The shell of a 1,490 W motor holds the stator and lines up two end shields, whose faces stand 210 mm apart. Measured from the front face, the stator core, 162.08 mm across, lies from 38 to 140 mm; it must resist a peak torque of 24 N m. Each shield has a spigot 162.96 mm across and 6 mm long. Angles run from the right-hand side, seen from the front, over the top: a 4 mm locking pin enters at 89 mm and 0°; a grommet for a 12 mm hole sits at 171 mm and 170°; four 2 mm grooved rivets hold a plate at 53.5 mm and 123°, 135°, 173° and 185°. A foot, a tag plate and studs are welded on outside. Yearly need: 2,000.

A long thin shell with one bore is cheapest to form from sheet: 3 mm DC01, laser cut, rolled and seam welded. Welding pulls it out of round, so it is then stretched on an expanding mandrel to a 162 mm bore. That spares turning the full length.

The core is 0.08 mm larger than the bore. The hoop stress is at most 0.08/162 × 205 GPa = 101 MPa, which presses on the core with 101 × 3/81 = 3.7 MPa. At a friction of 0.1 the grip exceeds 1,000 N m, far above 24.

Only the ends are turned. Each has a register 163 mm across and 7 mm deep, 1 mm deeper than the spigot, so the shield seats on the end face. It leaves 2.5 mm of wall and runs out into the bore by a short taper. The rivet and lead holes are drilled when the shell has its final size. The pin hole comes last: it is drilled through shell and core together, once the core is pressed in, so that the two line up.

The part in FreeCAD (millimetres):

```python
"""Motor frame. Rolled and butt welded along the underside; expanded round and to size on a mandrel once foot, tag plate and studs are welded on.

The front face lies at x = 0 and the shell runs from it toward -x. Angles run from +y over the top, +z.
Stations (_X) count from a point on the axis 133 in front of that face.
"""

import math
import FreeCAD as App
import Part
from FreeCAD import Vector

BREAK = 0.6  # chamfer of machined edges
MOTOR_R, FRAME_T, FRAME_X, FRAME_END_X, SPIGOT_L = 84, 3, -133, -343, 6
FRAME_BORE_R, REGISTER_R, REGISTER_L = MOTOR_R - FRAME_T, 81.5, SPIGOT_L + 1  # the bore is expanded to size for the stator; only the shields' registers are turned
RATING_X = -186.5
RATING_ANGLE = 154
RIVET_ARCS = (-31, -19, 19, 31)
RIVET, STATOR_PIN = (2, 4, 2.15, 3.5, 1.2), (4, 8, 4.15, 7, 2.4)  # grooved pins ISO 8746: hole, length, shank as driven, head and its height
STATOR_PIN_ANGLE = 0
CORE_X = -273
CORE_L = 102
BOX_X = -294
BOX_ANGLE = 180
GROMMET_X, GROMMET_ARC = -10, -10  # place and angle of the lead hole, from the middle of the conduit box on the shell's side
LEAD_HOLE = 12


def polar(r, angle):
    return r * math.cos(math.radians(angle)), r * math.sin(math.radians(angle))


def radial(x, r, angle):
    """A place at station x and the direction there that points away from the shaft."""
    return Vector(x, *polar(r, angle)), Vector(0, *polar(1, angle))


def half_section(origin, corners):
    """The half section of a round piece from corners (station, radius), with the piece's origin at that station."""
    points = [Vector(x - origin, r, 0) for x, r in corners]
    return Part.Face(Part.makePolygon(points + points[:1]))


RIVET_ANGLES = [RATING_ANGLE + arc for arc in RIVET_ARCS]
LEAD_ANGLE = BOX_ANGLE + GROMMET_ARC
LEAD_MOUTH = radial(BOX_X + GROMMET_X - FRAME_X, MOTOR_R, LEAD_ANGLE)
PIN_MOUTH = radial(CORE_X + CORE_L / 2 - FRAME_X, MOTOR_R, STATOR_PIN_ANGLE)
RIVET_HOLES = [radial(RATING_X - FRAME_X, MOTOR_R, angle) for angle in RIVET_ANGLES]

front, rear = ([(x, MOTOR_R), (x, REGISTER_R + BREAK), (x + way * BREAK, REGISTER_R), (x + way * REGISTER_L, REGISTER_R), (x + way * (REGISTER_L + 2), FRAME_BORE_R)]
               for x, way in ((FRAME_X, -1), (FRAME_END_X, 1)))
frame = half_section(FRAME_X, front + rear[::-1]).revolve(Vector(0, 0, 0), Vector(1, 0, 0), 360)
for places, d in (([LEAD_MOUTH], LEAD_HOLE), (RIVET_HOLES, RIVET[0]), ([PIN_MOUTH], STATOR_PIN[0])):
    for mouth, outward in places:
        frame = frame.cut(Part.makeCylinder(d / 2, 4 * FRAME_T, mouth - outward * (2 * FRAME_T), outward))

result = frame
Part.show(result)
```
